Each driven wheel turns on a fixed axle that lies in an open slot under an aluminium carrier. This part closes the slot and holds the axle.

- Carrier face: 48 mm across the axle, 36 mm along it, with a 16 mm slot through the middle.
- The axle is 15.95 mm in diameter and stands 0.5 mm proud of that face. A flat on its upper side bears on the slot's floor.
- Four tapped M6 holes, 32 mm apart across the axle and 18 mm along it. The aluminium threads are tightened to 3 N m.
- The tyre's load, up to 340 N, acts 78 mm outboard of the carrier's middle. The axle must not rock in its slot.
- On bumps it rises into an opening in the robot's floor plate, 58 mm wide across the axle.
- Near the floor indoors, wet when floors are mopped.
- 240 a year.

The rocking moment is 340 x 0.078 = 27 N m. An even preload F over 36 mm stays closed up to F x 36 / 6, so I need at least 4.4 kN. M6 screws at 3 N m give about 2.5 kN each, 10 kN in all, which is ample.

That preload sizes the plate. The axle presses along the middle and the screws pull 16 mm to each side, so the bending moment is 5,000 x 16 = 80 N m. At 10 mm thick and 36 mm long, the section modulus is 600 mm³ and the stress 133 MPa. At 6 mm it would be 370 MPa, beyond S235's yield.

A flat plate is enough, since the axle stands proud and gets all the force. It is laser cut from S235 to 50 x 36 mm with 3 mm corners, has four 6.6 mm holes, and is zinc plated against the mop.

The part in build123d (millimetres):

```python
"""Axle clamp."""

from build123d import *

CARRIER_T = 36
LOBE_W = 48
CLAMP_HOLES = (32, 18)
AXLE_CLAMP_T = 10  # the clamp's screws take 3 N m: 10 kN on the axle
CLEAR = {3: 3.4, 4: 4.5, 5: 5.5, 6: 6.6, 8: 9, 10: 11}


def grid(dx, dy, at=(0, 0)):
    return [(at[0] + i * dx / 2, at[1] + j * dy / 2) for i in (-1, 1) for j in (-1, 1)]


def holes(points, d):
    with Locations(*points):
        Circle(d / 2, mode=Mode.SUBTRACT)


with BuildPart() as clamp:
    with BuildSketch():
        RectangleRounded(LOBE_W + 2, CARRIER_T, 3)
        holes(grid(*CLAMP_HOLES), CLEAR[6])
    extrude(amount=-AXLE_CLAMP_T)

result = clamp.part
```
